- Job: one long side of the frame under an operator's deck, which hangs out beside a slewing turret.
- Datum: the rail's front end. End rails close the frame at 0 and 1,158 mm, and each adds 51 mm to the deck's length.
- Two cross bearers, 76 mm high, meet the rail at 219 and 679 mm. They carry it.
- A 6 mm deck plate lies on top; underside and top must be flush with the bearers.
- Load: a 1,200 N operator standing at the far end of the deck, doubled for shaking.
- Rain and stone dust.
- Quantity: 80 a year.

Past the second bearer the deck overhangs by 530 mm. An operator at its end bends the rail there with 1,200 N × 0.53 m = 636 N·m, or 1,270 with shaking.

I use stock rectangular tube in S235, 50.8 × 76.2 mm with a 4.76 mm wall, standing on its narrow side. Its height matches the bearers, so the deck plate lies flat on the whole frame without packing. With its rounded corners the section modulus is about 20 cm³, which gives some 63 MPa in the doubled case. Stiffness under a man's feet matters more than strength, and a closed tube also resists twist when he stands on the edge.

The ends are sawn square at 1,158.4 mm and butt against the end rails, which closes them once the frame is welded. Nothing has to pass through the side walls, so they have no hole. A 25 mm hole at mid-height would let in rain, and its lower edge would lie 21 mm above the tube's floor, so water up to that depth would stay inside and rust the rail.

The model, in CadQuery:

```python
"""Side rail, drawn on end: z runs back from its front end, and y points up once it lies in the frame."""

import cadquery as cq

PLATE_5 = 4.76
DECK_Y, RAIL = (-500, 760), (50.8, 76.2, PLATE_5)


def oblong(length, width, r, height):
    return cq.Workplane("XY").rect(length, width).extrude(height).edges("|Z").fillet(r)


DECK_L = DECK_Y[1] - DECK_Y[0]


def rail(w, h, wall, length):
    bore = oblong(w - 2 * wall, h - 2 * wall, wall, length)
    return oblong(w, h, 2 * wall, length).cut(bore)


result = rail(*RAIL, DECK_L - 2 * RAIL[0])  # no hole, so no rain gets in
```
